A servo lies beside a slide's body and drives it by belt. This cover closes the outer side and front. Along is from the body's middle, across from its centre plane, height from the mounting face.

- Body side wall: 32 across. Its accessory slot, 53 high, should stay reachable up to 97 along; beyond that, sensor and belt need covering up to the body.
- Motor: front face 62.5 high. Leads and clip reach 137 across.
- Fixing: M3 threads behind a face 139.5 across, at 122 along (12.5 and 48.5 high) and 19 along (32.5 high).
- End plates seat at −31.5 and 183 along. Each brings two M3 screws at 65 and 125 across, 58.8 high at the first and 56 at the second; this part holds their threads.
- Back plate: closes the rear. Up to 97 along, its inner wall stands 46.5 across and ends 46 high; this part must close down to it without touching.
- The payload sweeps past at 74 high.
- Any exposed metal must be earthed, and the part must look finished.
- 300 a year.

One folded sheet can close two sides, so I use 1.5 mm DC01, laser-cut, folded five times and painted. At 300 a year that needs no press tool.

The main fold, 5 mm in outside radius, joins the outer wall at 141 mm to the front at 64.5 mm. Inside, this leaves 0.5 mm over the motor, and the payload passes 9.5 mm above.

The inner edge is stepped. Up to 97 mm along, it turns down at 46.5 mm across and leaves a 14.5 mm gap beside the body for reaching the accessory slot. From 98 mm on it continues to 32.3 mm and turns down there, over sensor and belt. These lips, 18 and 10 mm deep, also stiffen the edge; the first ends 0.5 mm above the back plate's wall. A narrow slit separates them so that each can be folded.

A 13 mm tab folds inward at each end, with 4.2 mm holes for clinch nuts, since 1.5 mm of sheet is too thin for an M3 thread. Three screws through the outer wall hold the cover, and toothed washers can earth it there.

The part in build123d (millimetres):

```python
"""Motor cover."""

from math import dist
from build123d import *

CLEAR = {2: 2.2, 2.5: 2.9, 3: 3.4, 4: 4.5, 5: 5.5}
BODY_W = 64
BODY_H = 64
BASE_CLEARANCE = 0.5  # the motor and its cover stand clear of the face that the body is bolted to
MOTOR_X, MOTOR_Z = 113, BODY_H / 2 + BASE_CLEARANCE
MOTOR_PLATE_T = 3
SHEET_T, COVER_R, TAB_R = 1.5, 5, 2.5  # radii are outside
COVER_X, COVER_L = -33, 217.5
COVER_START, COVER_END = COVER_X + SHEET_T, COVER_X + COVER_L - SHEET_T
COVER_TOP, COVER_FRONT, COVER_BACK = 141, BODY_H + BASE_CLEARANCE, BASE_CLEARANCE
COVER_LOW = BODY_W / 2 + 0.3
RELIEF_X, RELIEF_Y = 98, 46.5
RELIEF_LIP = 18
LOW_LIP = 10
BEND_RELIEF = 0.8
TAB_W, CLINCH_HOLE = 13, 4.2
END_SCREW_Y, TAB_MARGIN = (65, 125), 5
FAR_END_SCREWS = [(y, COVER_FRONT - 5.7) for y in END_SCREW_Y] + [(y, COVER_BACK + 8.5) for y in (79, 99)]  # at each end the first pair goes into this cover, the rear pair into the back plate
DRIVE_END_SCREWS = [(y, COVER_FRONT - 8.5) for y in END_SCREW_Y] + [(y, COVER_BACK + 8.5) for y in (65, 131)]
STAY_SCREW = (19, MOTOR_Z)
BRACKET_X, BRACKET_T = MOTOR_X + MOTOR_PLATE_T, 12
BRACKET_MID = BRACKET_X + BRACKET_T / 2
TOP_SCREWS = [(BRACKET_MID, COVER_BACK + z) for z in (48, 12)]
BELOW = (Align.CENTER, Align.CENTER, Align.MAX)
WAYS = {"+X": (1, 0, 0), "-X": (-1, 0, 0), "+Y": (0, 1, 0), "-Y": (0, -1, 0), "+Z": (0, 0, 1), "-Z": (0, 0, -1)}


def outline(corners):
    """A sketch through the corners, each rounded by its own radius."""
    with BuildSketch() as sketch:
        with BuildLine():
            Polyline([corner[:2] for corner in corners], close=True)
        make_face()
        for radius in {corner[2] for corner in corners} - {0}:
            spots = [corner[:2] for corner in corners if corner[2] == radius]
            fillet([v for v in sketch.vertices() if any(dist((v.X, v.Y), spot) < 1e-6 for spot in spots)], radius)
    return sketch.sketch


def span(first, second, radius=0):
    """A rectangle between two pairs of limits."""
    (a0, a1), (b0, b1) = first, second
    return outline([(a0, b0, radius), (a1, b0, radius), (a1, b1, radius), (a0, b1, radius)])


def across(x):
    """The plane square to the travel at x; its sketches read (Y, Z)."""
    return Plane.YZ.offset(x)


def beside(y):
    """The plane at y; its sketches read (X, Z) and extrude toward -Y."""
    return Plane.XZ.offset(-y)


def facing(way, *points):
    """Places whose z axis points the given way."""
    return [Plane(point, x_dir=(0, 1, 0) if "X" in way else (1, 0, 0), z_dir=WAYS[way]).location for point in points]


def holes(places, diameter, depth):
    with Locations(*places):
        Cylinder(diameter / 2, depth, align=BELOW, mode=Mode.SUBTRACT)


def bent(path, radius):
    """The section of a sheet with square bends; the metal lies to the left of the path."""
    points = [Vector(point) for point in path]
    ways = [(b - a).normalized() for a, b in zip(points, points[1:])]
    near, far = [], []
    for point, before, after in zip(points, ways[:1] + ways, ways + ways[-1:]):
        turn = round(before.cross(after).Z)
        other = point + Vector(0, 0, SHEET_T).cross(before + after if turn else before)
        radii = {1: (radius, radius - SHEET_T), -1: (radius - SHEET_T, radius), 0: (0, 0)}[turn]
        near.append((point.X, point.Y, radii[0]))
        far.append((other.X, other.Y, radii[1]))
    return outline(near + far[::-1])


def tab_of(screws, face_z):
    """The screws of an end plate that go into the panel whose outer face is at face_z, and the limits of their tab."""
    pair = [(y, z) for y, z in screws if abs(z - face_z) < TAB_W]
    return pair, (pair[0][0] - TAB_MARGIN, pair[1][0] + TAB_MARGIN)


def end_tabs(face_z, inward):
    """Folds a tab for two clinch nuts inward from each end of the panel whose outer face is at face_z."""
    for x, way, screws in ((COVER_START, 1, FAR_END_SCREWS), (COVER_END, -1, DRIVE_END_SCREWS)):
        root, (pair, (low, high)) = x + way * (TAB_R + BEND_RELIEF), tab_of(screws, face_z)
        extrude(Plane.XY.offset(face_z) * span((x, root), (low - BEND_RELIEF, high + BEND_RELIEF)), SHEET_T, both=True, mode=Mode.SUBTRACT)
        path = [(x, face_z + inward * TAB_W), (x, face_z), (root, face_z)]
        extrude(beside(low) * bent(path[:: way * inward], TAB_R), high - low, dir=(0, 1, 0))
        holes(facing("-X" if way > 0 else "+X", *[(x, y, z) for y, z in pair]), CLINCH_HOLE, SHEET_T)


root = RELIEF_Y + COVER_R + BEND_RELIEF
folds = [([(COVER_TOP, COVER_BACK), (COVER_TOP, COVER_FRONT), (root, COVER_FRONT)], COVER_START, COVER_END),
         ([(root, COVER_FRONT), (RELIEF_Y, COVER_FRONT), (RELIEF_Y, COVER_FRONT - RELIEF_LIP)], COVER_START, RELIEF_X - BEND_RELIEF),
         ([(root, COVER_FRONT), (COVER_LOW, COVER_FRONT), (COVER_LOW, COVER_FRONT - LOW_LIP)], RELIEF_X, COVER_END)]
with BuildPart() as part:
    for path, start, end in folds:
        extrude(across(start) * bent(path, COVER_R), end - start, dir=(1, 0, 0))
    end_tabs(COVER_FRONT, -1)
    holes(facing("+Y", *[(x, COVER_TOP, z) for x, z in TOP_SCREWS + [STAY_SCREW]]), CLEAR[3], SHEET_T)

result = part.part
```
